Design the can opener that folds into a pocketknife: it hooks under a can's rolled rim, about 3 mm high, and cuts the lid in short levered bites of up to 2.5 N·m. Measured from its pivot, a 3.94 mm post, with x along the tool and y toward its spine, a spring bears 4.15 mm off the axis and may be lifted 0.85 mm, and its nose 6 mm ahead of the axis is there to stop the tool when open, 13.5° below the handle's line; it folds through 166.5°. The gap between its neighbours is 1.66 mm and it must swing freely in it, another folded tool begins 45 mm from the pivot, and a thumbnail can reach only what lies more than 4 mm toward the spine when it is shut. We need 100,000 a year, and it gets wet and meets food.

It needs an edge that stands lid steel and food, so it is stainless 420, blanked at 1.6 mm, hardened to 50 HRC and ground.

The tang has a flat for the spring, a 5 mm heel that lifts it 0.85 mm, and a step that butts on its nose. Levering presses this stop tighter. A kick rests on the spring when the tool is shut.

The beak ends 36 mm out, clear of the next tool. Its 12.7 mm edge is ground from one side only, at 30°. Behind it a throat 7 mm wide takes the rim, and a lip below catches under it. Above the throat about 4.4 mm of depth is left: 2,500 / (1.6 × 4.4² / 6) ≈ 480 MPa. The nail nick, 20 mm out, raises that somewhat, but it stays well below the hardened steel's yield. The nick lies up to 8.2 mm toward the spine, where a thumbnail reaches it.

CAD program (FreeCAD, mm):

```python
"""Can opener."""

import FreeCAD as App
import Part
from FreeCAD import Vector
from math import acos, cos, degrees, radians, sin, tan

POST_HOLE = 4
TOOL_T = 1.6
SEAT, HEEL, STOP, SPINE = 4.15, 5, 6, 7.5
OPEN = -13.5
FOLDED = 180
NICK_SLOPE, NICK_WIDTH = 11, 2.5
CAN_NICK = (20, 8.2, 0.35, 20, -1)
RUN_OUT = 0.5
CAN_BEVEL = ((23.5, 2.5), (36, 0.5), -TOOL_T / 2, 30)


def turned(angle, *corners, about=(0, 0)):
    """Corners (x, y, radius) turned about a point."""
    c, s, (x0, y0) = cos(radians(angle)), sin(radians(angle)), about
    return [(x0 + (x - x0) * c - (y - y0) * s, y0 + (x - x0) * s + (y - y0) * c, *r) for x, y, *r in corners]


def rounded(*corners):
    """A line through corners (x, y), each rounded by its radius if it has one."""
    edges = []
    last = Vector(*corners[0][:2])
    for before, corner, after in zip(corners, corners[1:], corners[2:]):
        tip = Vector(*corner[:2])
        if len(corner) < 3:
            edges.append(Part.LineSegment(last, tip).toShape())
            last = tip
            continue
        radius = corner[2]
        back = (Vector(*before[:2]) - tip).normalize()
        ahead = (Vector(*after[:2]) - tip).normalize()
        half = back.getAngle(ahead) / 2
        start = tip + back * (radius / tan(half))
        middle = tip + (back + ahead).normalize() * (radius / sin(half) - radius)
        end = tip + ahead * (radius / tan(half))
        edges.append(Part.LineSegment(last, start).toShape())
        edges.append(Part.Arc(start, middle, end).toShape())
        last = end
    edges.append(Part.LineSegment(last, Vector(*corners[-1][:2])).toShape())
    return edges


def nick(along, wall, floor, radius, side):
    """The crescent that a thumbnail hooks into."""
    run = Vector(0, -cos(radians(NICK_SLOPE)), side * sin(radians(NICK_SLOPE)))
    centre = Vector(along, wall, side * floor) + Vector(0, abs(run.z), -side * run.y) * radius
    return Part.makeCylinder(radius, NICK_WIDTH, centre, run)


def bevel(start, end, z, angle):
    """What is ground off an edge: the metal lies to its left and rises from z; a negative angle is the underside."""
    way, slope = Vector(*end) - Vector(*start), tan(radians(angle))
    rise = 4 if angle > 0 else -4
    ahead = Vector(way).normalize()
    left = Vector(-ahead.y, ahead.x, 0)
    origin = Vector(*start, z) - ahead * RUN_OUT
    profile = [(-0.2, -0.2 * slope), (rise / slope, rise), (-0.2, rise)]
    points = [origin + left * x + Vector(0, 0, y) for x, y in profile]
    face = Part.Face(Part.makePolygon(points + points[:1]))
    return face.extrude(ahead * (way.Length + 2 * RUN_OUT))


def end_tool(spine, *body, folded=FOLDED, heel=HEEL):
    """Outline along +x, spine toward +y: the heel, the step that butts on the spring's nose, then the body round to the kick."""
    snap = degrees(acos(SEAT / heel))
    heel_open, = turned(90 + snap - OPEN, (heel, 0))
    heel_shut, = turned(90 - snap - folded, (heel, 0))
    step = turned(-OPEN, (STOP, SEAT - 0.6, 0.5), (STOP, (spine + STOP * sin(radians(OPEN))) / cos(radians(OPEN)), 0.3))
    arc = Part.Arc(Vector(*heel_shut), Vector(-heel, 0, 0), Vector(*heel_open)).toShape()
    return Part.Wire([arc] + rounded(heel_open, *step, *body, heel_shut))


KICK = [(13.5, -SEAT, 1), (11.5, -SEAT, 3), (7, -3.2, 5)]  # rests on the spring when folded

beak = [(24.5, 10, 12), (32.5, 5.5, 12), CAN_BEVEL[1], CAN_BEVEL[0]]
rim_hook = [(22.5, 4.8, 1), (15.5, 4.8, 2.5), (15.5, -1, 2), (20.5, 0, 0.4), (18.5, -3.6, 3)]
opener = Part.Face(end_tool(SPINE, *beak, *rim_hook, *KICK)).extrude(Vector(0, 0, TOOL_T))
opener.translate(Vector(0, 0, -TOOL_T / 2))
opener = opener.cut(Part.makeCylinder(POST_HOLE / 2, 2 * TOOL_T, Vector(0, 0, -TOOL_T)))
opener = opener.cut(bevel(*CAN_BEVEL))
opener = opener.cut(nick(*CAN_NICK))

result = opener
Part.show(result)
```
